This part closes the top of a vacuum angle valve and separates it from the air cylinder that lifts its poppet through 25 mm. Taking the stem's axis and the valve body's top face as datum, the body below is 100 mm square with an 84 mm bore and its own face seal, the cylinder above has an 80 mm bore and a 98 mm outside and must be sealed here, and four M8 screws on an 82 mm square pass through to clamp the stack; a 16 mm stem runs in a bush 22 mm across and 20 mm long, past an O-ring of 2 mm cord, and a welded stainless bellows, 59 mm outside and 39 mm inside, ends 7 mm below the face. Air at up to 6 bar must reach the piston's underside through an M5 fitting, the bellows' inside must breathe, and 30 are made a year.

The bellows is welded on, so the part has to be a stainless steel that welds cleanly: 316L, milled from plate.

The body is 100 mm square and 24 mm thick. An 83.9 mm spigot below and a 79.9 mm one above, each 4 mm high, centre it in valve body and cylinder. Under the lower spigot a 59 mm lip, 3 mm high, meets the bellows edge to edge.

The bush's seat is bored 20 mm deep from the top, in one setting with the upper spigot, so stem and piston share an axis. Below it lies a room 19.2 mm across and 2.6 mm long for the stem's O-ring. The cylinder's face seal has its groove in the top.

Two pairs of 4 mm drillings meet at mid-thickness. One vents the bellows, 15 mm from the axis; the other leads air up to the piston, 30 mm out, from an M5 thread. Air pushes with 0.6 × π/4 × (80² − 16²) = 2.9 kN, little for this thickness.

CAD program (build123d, mm):

```python
"""Bonnet. z = 0 lies on the body. One passage vents the bellows, the other leads air under the piston."""

from build123d import *

O, X, Y, Z = Vector(0, 0, 0), Vector(1, 0, 0), Vector(0, 1, 0), Vector(0, 0, 1)
SIDES = (-1, 1)
PITCH = {3: 0.5, 4: 0.7, 5: 0.8, 6: 1, 8: 1.25, 10: 1.5, 12: 1.75, 16: 2}
CLEAR = {3: 3.4, 4: 4.5, 5: 5.5, 6: 6.6, 8: 9}
GROOVE = {2: (2.6, 1.5), 3: (3.9, 2.3), 4: (5.2, 3.05), 4.8: (6.2, 3.6), 5.33: (6.6, 4.1)}  # cord: groove width and depth
VALVE = 100
VALVE_ROOM = 84
VALVE_SEAL = 88
VALVE_SCREWS = 82
VALVE_VENT = 4
SPIGOT, SPIGOT_PLAY = 4, 0.1
BELLOWS_D = 59
BELLOWS_LIP = 3
BONNET = 24
BONNET_VENT_R = 15
BONNET_AIR_R = 30
AIR_THREAD = 6
STEM_D = 16
STEM_BUSH = (22, 20)
STEM_SEAL = (1.6, 2.6)  # the room of an O-ring of 2 round a shaft: deep, long
CYLINDER_BORE = 80


def spot(at, way=Z, across=None):
    """A place whose z lies along way and whose x lies along across."""
    way = Vector(way)
    return Location(Plane(Vector(at), x_dir=across if across is not None else Y if abs(way.X) > 0.9 else X, z_dir=way))


def corners_of(size, at=(0, 0, 0), way=Z):
    return [(spot(at, way) * Pos(s * size[0] / 2, t * size[1] / 2)).position for s in SIDES for t in SIDES]


def span(middle, size):
    return middle - size / 2, middle + size / 2


def mean(ends):
    return (ends[0] + ends[1]) / 2


def extent(ends):
    return abs(ends[1] - ends[0])


def block(xs, ys, zs, mode=Mode.ADD, r=0, along=Axis.Z):
    """A box between limits; a single number is a centred size. r rounds the edges along one axis."""
    limits = [v if isinstance(v, tuple) else span(0, v) for v in (xs, ys, zs)]
    with BuildPart(mode=Mode.PRIVATE) as box:
        with Locations(tuple(map(mean, limits))):
            Box(*map(extent, limits))
        if r:
            fillet(box.edges().filter_by(along), r)
    add(box.part, mode=mode)


def boss(d, at, way, long, mode=Mode.ADD):
    with Locations(*[spot(p, way) for p in (at if isinstance(at, list) else [at])]):
        Cylinder(d / 2, long, align=(Align.CENTER, Align.CENTER, Align.MIN), mode=mode)


def holes(d, at, way, deep):
    boss(d, at, way, deep, Mode.SUBTRACT)


def disc(d, z0, z1, mode=Mode.ADD):
    boss(d, (0, 0, min(z0, z1)), Z, abs(z1 - z0), mode)


def bore(d, z0, z1):
    disc(d, z0, z1, Mode.SUBTRACT)


def turned(profile, at=O, way=Z, mode=Mode.ADD):
    """Revolves a profile of (diameter, z)."""
    with BuildPart(mode=Mode.PRIVATE) as body:
        with BuildSketch(Plane.XZ):
            Polygon(*[(d / 2, z) for d, z in profile], align=None)
        revolve(axis=Axis.Z)
    with Locations(*[spot(p, way) for p in (at if isinstance(at, list) else [at])]):
        add(body.part, mode=mode)


def drilled(d, at, way, deep):
    """Blind holes that end in the drill's point."""
    turned([(0, 0), (d, 0), (d, deep), (0, deep + 0.3 * d)], at, way, Mode.SUBTRACT)


def tapped(m, at, way, deep):
    """Blind tapped holes; the drill goes three pitches further."""
    core, end = round(m - PITCH[m] + 0.01, 1), deep + 3 * PITCH[m]
    turned([(0, 0), (m, 0), (m, deep), (core, deep), (core, end), (0, end + 0.3 * core)], at, way, Mode.SUBTRACT)


def seal_groove(inside, cord, at, way):
    """The face groove of an O-ring."""
    (wide, deep), d = GROOVE[cord], inside + cord
    turned([(d - wide, 0), (d + wide, 0), (d + wide, deep), (d - wide, deep)], at, way, Mode.SUBTRACT)


VALVE_BOLTS = corners_of((VALVE_SCREWS, VALVE_SCREWS))

top, middle, (bush, bush_long) = BONNET + SPIGOT, BONNET / 2, STEM_BUSH
with BuildPart() as p:
    block(VALVE, VALVE, (0, BONNET))
    disc(VALVE_ROOM - SPIGOT_PLAY, -SPIGOT, 0)
    disc(BELLOWS_D, -SPIGOT - BELLOWS_LIP, -SPIGOT)
    disc(CYLINDER_BORE - SPIGOT_PLAY, BONNET, top)
    bore(STEM_D + 0.5, -SPIGOT - BELLOWS_LIP, top)
    bore(STEM_D + 2 * STEM_SEAL[0], top - bush_long - STEM_SEAL[1], top)
    bore(bush, top - bush_long, top)  # H7
    seal_groove(VALVE_SEAL, 3, Z * BONNET, -Z)
    holes(CLEAR[8], VALVE_BOLTS, Z, BONNET)
    drilled(VALVE_VENT, (-BONNET_VENT_R, 0, -SPIGOT - BELLOWS_LIP), Z, SPIGOT + BELLOWS_LIP + middle + 2)
    drilled(VALVE_VENT, (-VALVE / 2, 0, middle), X, VALVE / 2 - BONNET_VENT_R)
    drilled(VALVE_VENT, (0, BONNET_AIR_R, top), -Z, top - middle + 2)
    drilled(VALVE_VENT, (0, VALVE / 2, middle), -Y, VALVE / 2 - BONNET_AIR_R)
    tapped(5, (0, VALVE / 2, middle), -Y, AIR_THREAD)

result = p.part
```
